- The shank's lower end in an exoskeleton's sprung ankle: the foot swings round it.
- Datum: ankle pin; x to the rear, y up along the shank. At rest the foot stands 8° toe-up.
- Strut: 19.8 mm steel tube from y = 38 up, bonded and held by a 5 mm cross pin at y = 50.
- Pin: 10 mm, in two bushes 12 mm outside, with 18 x 1 mm flanges. The foot's side plates are 26 mm apart and end, in the foot's own axes, 30 mm above the pin; behind x = 18 they rise to 40 mm.
- In the foot's own axes: two opposed springs, 25 mm across, 42 mm behind the pin. Their facing ends are 14 and 22 mm below it. A 16 x 16 mm roller centres both.
- Foot stops: flat walls from 33 mm below the pin, 6.05 mm off a line through it when the foot is 10° either way.
- Load on a stop: 118 N m.
- 120 a year.

Three jobs meet at the pin, so this is one piece with three limbs: a socket up, an arm back to the springs, and a tail down to the stops. Arm and tail are turned 8° to the socket, which puts the springs square at rest.

The tail is 12 mm wide, so its flat sides meet the walls with 0.05 mm to spare. Contact is centred about 39 mm below the pin: 118 / 0.039 = 3.0 kN. At the tail's root that bends 12 × 23.8 mm with 45 N m, or 79 MPa. In 7075-T6 that leaves a wide margin for repeated steps.

The arm is 8 mm thick, filling the space between the springs. The roller is pressed through it and stands 4 mm into each spring.

Between the plates the lever is 23.8 mm thick; with two 1 mm flanges that leaves 0.2 mm of play. Above their front part it grows to 28 mm, for wall round the 24 mm deep socket. It is milled from a block, with cross holes drilled and reamed in a jig.

The part in CadQuery (millimetres):

```python
"""Ekso ankle lever."""

import math
import cadquery as cq

DOWEL_GRIP = 0.03  # a hole that holds a dowel pin is reamed so much under size
LEAD_IN = 0.5
ANKLE_REST = -8  # the springs hold the toe up
CROSS_PIN = 5
LEVER_TOP = 62
LEVER_SOCKET_D = 19.86
LEVER_SOCKET = 24
LEVER_HALF = 14
ANKLE_HALF = 13
EK_ANKLE_PIN = 10
TAIL_L = 42
TAIL_D = 12
EK_SPRING_X = 42
EK_SPRING_ARM = (-22, -14)
EK_SPRING_D = 25
SPRING_GUIDE = 16


def polar(radius, angle):
    return radius * math.cos(math.radians(angle)), radius * math.sin(math.radians(angle))


def swung(angle, *corners):
    """The corners turned about the origin."""
    c, s = polar(1, angle)
    return [(x * c - y * s, x * s + y * c, *rest) for x, y, *rest in corners]


def tight(size):
    return round(size - DOWEL_GRIP, 2)


def rounding(before, corner, after):
    """Start, middle and end of the arc that rounds a corner."""
    point, radius = cq.Vector(*corner[:2]), corner[2]
    into = (point - cq.Vector(*before[:2])).normalized()
    out = (cq.Vector(*after[:2]) - point).normalized()
    turn = into.getAngle(out)
    reach = radius * math.tan(turn / 2)
    middle = point + (out - into).normalized() * (radius * (1 / math.cos(turn / 2) - 1))
    return [(p.x, p.y) for p in (point - into * reach, middle, point + out * reach)]


def outline(*corners):
    """A closed wire through corners (x, y, radius)."""
    arcs = [rounding(corners[k - 1], corner, corners[(k + 1) % len(corners)]) for k, corner in enumerate(corners)]
    wire = cq.Workplane("XY").moveTo(*arcs[-1][2])
    for start, middle, end in arcs:
        wire = wire.lineTo(*start).threePointArc(middle, end)
    return wire.close()


BUSH_FLANGE = 1

low, high, tip, r = *EK_SPRING_ARM, EK_SPRING_X + EK_SPRING_D / 2, TAIL_D / 2
lever = outline(
    (15, LEVER_TOP, 2), (-15, LEVER_TOP, 2), (-15, 34, 8), (-11, 22, 20),
    *swung(ANKLE_REST, (-11, -6, 20), (-r, -24, 20), (-r, -TAIL_L - r, 3), (r, -TAIL_L - r, 3),
           (r, low, 7), (tip, low, 1), (tip, high, 1), (26, high, 7)),
    (11, 2, 10), (11, 22, 20), (15, 34, 8),
).extrude(LEVER_HALF, both=True)

cheek = ANKLE_HALF - BUSH_FLANGE - 0.1
for side in (-1, 1):
    lever = lever.cut(
        cq.Workplane("XY", origin=(15, -12, side * cheek))
        .rect(90, 96)
        .extrude(side * (LEVER_HALF - cheek))
    )

spring_hole = (
    cq.Workplane("ZX", origin=(EK_SPRING_X, low, 0))
    .circle(tight(SPRING_GUIDE) / 2)
    .extrude(high - low)
    .rotate((0, 0, 0), (0, 0, 1), ANKLE_REST)
)

result = (
    lever.cut(spring_hole)
    .faces(">Z").workplane(origin=(0, 0, 0))
    .hole(EK_ANKLE_PIN + 2)
    .faces(">Y").workplane(origin=(0, LEVER_TOP, 0))
    .hole(LEVER_SOCKET_D, LEVER_SOCKET)
    .faces(">Y").edges("%CIRCLE").chamfer(LEAD_IN)
    .faces(">Z").workplane(origin=(0, LEVER_TOP - LEVER_SOCKET / 2, 0))
    .hole(tight(CROSS_PIN))
)
```
